Two suspension rockers per robot, 600 a year, each swing 5.5 degrees either way on a pin that must come out sideways for service. Measured from the outer face of the bracket that holds it, the pin passes a 12.8 mm ear, a 56.4 mm gap and a second 12.8 mm ear, all bored 16 mm, and in the gap it runs in two plastic bushes, 17 mm long, one beside each ear, whose bore ends between 16.00 and 16.03 mm and shrinks a little when damp; an M5 set screw comes down through the outer ear 6.5 mm from that face. The only way in is a 24 mm hole in a wall 6 mm outside the bracket, and the pin sees up to 2 kN across it with shocks.

The pin must run freely in bushes that may close up, and still slide out through a 24 mm hole.

It is turned from C45, its journal is ground, and it is blackened. The journal is 15.94 mm, which leaves 0.06 mm in a bush at 16.00 for swelling. Each bush passes on 1 kN about 15 mm from the middle of its ear: 15 Nm on a 15.94 mm round is 38 MPa, so the bushes' size sets the diameter, not strength.

A head of 22 x 3 mm passes the hole, stops against the outer ear and leaves 3 mm to the wall. The shank is 83 mm long, 1 mm more than the bracket, and its end is chamfered 1 mm to find the bores.

A groove 6 mm wide and 14 mm across, centred 6.5 mm under the head, takes the set screw's tip. Any burr it raises stays below the journal, so it doesn't hold the pin back.

A plain head couldn't be pulled: it lies flat on the ear, 3 mm behind the wall, and the hole leaves only 1 mm round it, too little for any tool to grip. So the head has an M6 thread in its centre, 12 mm deep, and once the set screw is backed out, a long M6 screw can draw the pin out. The thread runs in under the groove and leaves 4 mm of steel there for the set screw to press on.

CAD program (CadQuery, mm):

```python
"""Pivot pin."""

import cadquery as cq

PIN_D = 16
PIN_HEAD = (22, 3)
PIN_UNDER = 0.06  # the pin is ground d7, as the bushes may close up
PIN_GROOVE = (14, 6)  # takes the set screw's tip
PULL_THREAD, PULL_DRILL = (6, 12), (5, 15)  # M6 in the head, to draw the pin out, and its tapping hole: across, and depth
BRACKET_W = 82
PIN_SCREW_X = 34.5


def pin_profile():
    r, head, groove, end = (PIN_D - PIN_UNDER) / 2, PIN_HEAD[0] / 2, (BRACKET_W - PIN_GROOVE[1]) / 2 - PIN_SCREW_X, BRACKET_W + 1
    (thread, thread_end), (drill, drill_end) = ((d / 2, depth - PIN_HEAD[1]) for d, depth in (PULL_THREAD, PULL_DRILL))
    return [(0, drill_end + 0.6 * drill), (drill, drill_end), (drill, thread_end), (thread, thread_end), (thread, -PIN_HEAD[1]), (head, -PIN_HEAD[1]), (head, 0), (r, 0), (r, groove), (PIN_GROOVE[0] / 2, groove), (PIN_GROOVE[0] / 2, groove + PIN_GROOVE[1]),
            (r, groove + PIN_GROOVE[1]), (r, end - 1), (r - 1, end), (0, end)]


profile = pin_profile()

result = cq.Workplane("XZ").polyline(profile).close().revolve(360, (0, 0, 0), (0, 1, 0))
```
